- Sits between a pouch battery and the circuit board above it, joins the two for assembly and stops them rattling in a small flying toy.
- Gap between battery and board: 2.8 mm.
- Datum: the battery's middle, seen from above. Its flat top runs from x = -15 to +10.5 mm and from y = -8 to +8 mm.
- A connector hangs 1.55 mm from the board, starting at x = +8.1 mm.
- Push on the board: 3 to 5 N. More would bow it, as it is 0.8 mm thick and held only near its edge.
- The pouch weighs 7.5 g, may swell slightly with age, and must not be dented.
- Yearly need: 200,000.

A soft, self-adhesive sponge does the joining and the springing in one piece, and gives way if the pouch swells. I choose a grade that pushes back with 20 kPa at 30 % squeeze. A 4 mm sheet in a 2.8 mm gap is squeezed by just that.

The area then follows from the force: 16 x 12 mm is 192 mm², and 192 x 0.02 = 3.8 N, in the middle of the allowed range. The pad is small enough to lie on the flat of the pouch and stay clear of the connector. For that its middle goes at x = -1.5 mm, y = 0: it then ends at x = +6.5 mm, 1.6 mm short of the connector.

The outline is a plain rectangle, die cut from strip. Its corners have a 1.5 mm radius, since sharp corners of sponge peel first.

The model, in CadQuery:

```python
"""Cell pad, not yet squeezed. The origin is the middle of its underside, which lies on the battery's top at x = -1.5, y = 0 from the brief's datum."""

import cadquery as cq

PAD_SIZE = (16, 12)
PAD_CORNER = 1.5
PAD_SHEET = 4

result = (
    cq.Workplane("XY")
    .rect(*PAD_SIZE)
    .extrude(PAD_SHEET)
    .edges("|Z")
    .fillet(PAD_CORNER)
)
```
